- Frames a small power socket on top of a camera drone, so that its plastic rim isn't knocked when a plug is pushed in by hand.
- Datum: the centreline, on the top plate's upper face; x right, y forward, mm.
- The socket is 9 x 3.4, centred at (0, 65), and stands 0.7 above the plate.
- It belongs to a regulator hanging below the 2 mm plate. Two M2 x 6 pan-head screws at (±10.2, 61.3) pass through bezel and plate and hold the regulator too. They need about 3 of thread in it.
- A camera mount surrounds the front. Its edge runs along y 63.3 from x ±18 to ±10.7, then forward to y 68, then in to (±7.5, 73).
- A battery connector lies behind y 49.
- Outdoors, handled often; 1,500 yearly.

The socket stands 0.7 mm above the plate, so a 1 mm sheet puts the bezel 0.3 mm higher than the socket's rim and takes the knocks. With the 2 mm plate it uses 3 mm of each screw, which leaves 3 mm for the regulator's thread.

It is drilled and routed from 7075-T6 sheet and anodised. A thin moulding would need its own tool and would dent under the screw heads sooner.

The opening is 9.4 x 3.8 mm, 0.2 mm clear of the socket on every side. Two 2.2 mm holes pass the M2 screws. At the back the outline is 25.2 mm wide, to carry the screws. It then steps in at y 63, just short of the camera mount, and narrows forward to y 71 within the mount's notch. Corners are rounded 1.2 mm, as hands meet them.

CAD program (CadQuery, mm):

```python
"""Bezel."""

import cadquery as cq

PLATE_CORNER = 1.2
M2_HOLE = 2.2
REGULATOR_Y, REGULATOR_SCREWS, AUX_SOCKET, AUX_Y = 61.3, 20.4, (9, 3.4), 65
BEZEL_T, BEZEL_EDGE = 1, [(6.8, 71), (8.6, 65.5), (9.8, 63), (12.6, 63), (12.6, 58.8)]


def both_sides(half):
    """A closed outline from its right half."""
    return [*half, *[(-x, y) for x, y in reversed(half)]]


def pair(x, y):
    return [(x, y), (-x, y)]


socket = (
    cq.Workplane("XY")
    .center(0, AUX_Y)
    .rect(AUX_SOCKET[0] + 0.4, AUX_SOCKET[1] + 0.4)
    .extrude(BEZEL_T)
    .edges("|Z")
    .fillet(PLATE_CORNER)
)

bezel = (
    cq.Workplane("XY")
    .polyline(both_sides(BEZEL_EDGE))
    .close()
    .extrude(BEZEL_T)
    .edges("|Z")
    .fillet(PLATE_CORNER)
    .faces(">Z")
    .workplane(origin=(0, 0, 0))
    .pushPoints(pair(REGULATOR_SCREWS / 2, REGULATOR_Y))
    .hole(M2_HOLE)
    .cut(socket)
)

result = bezel
```
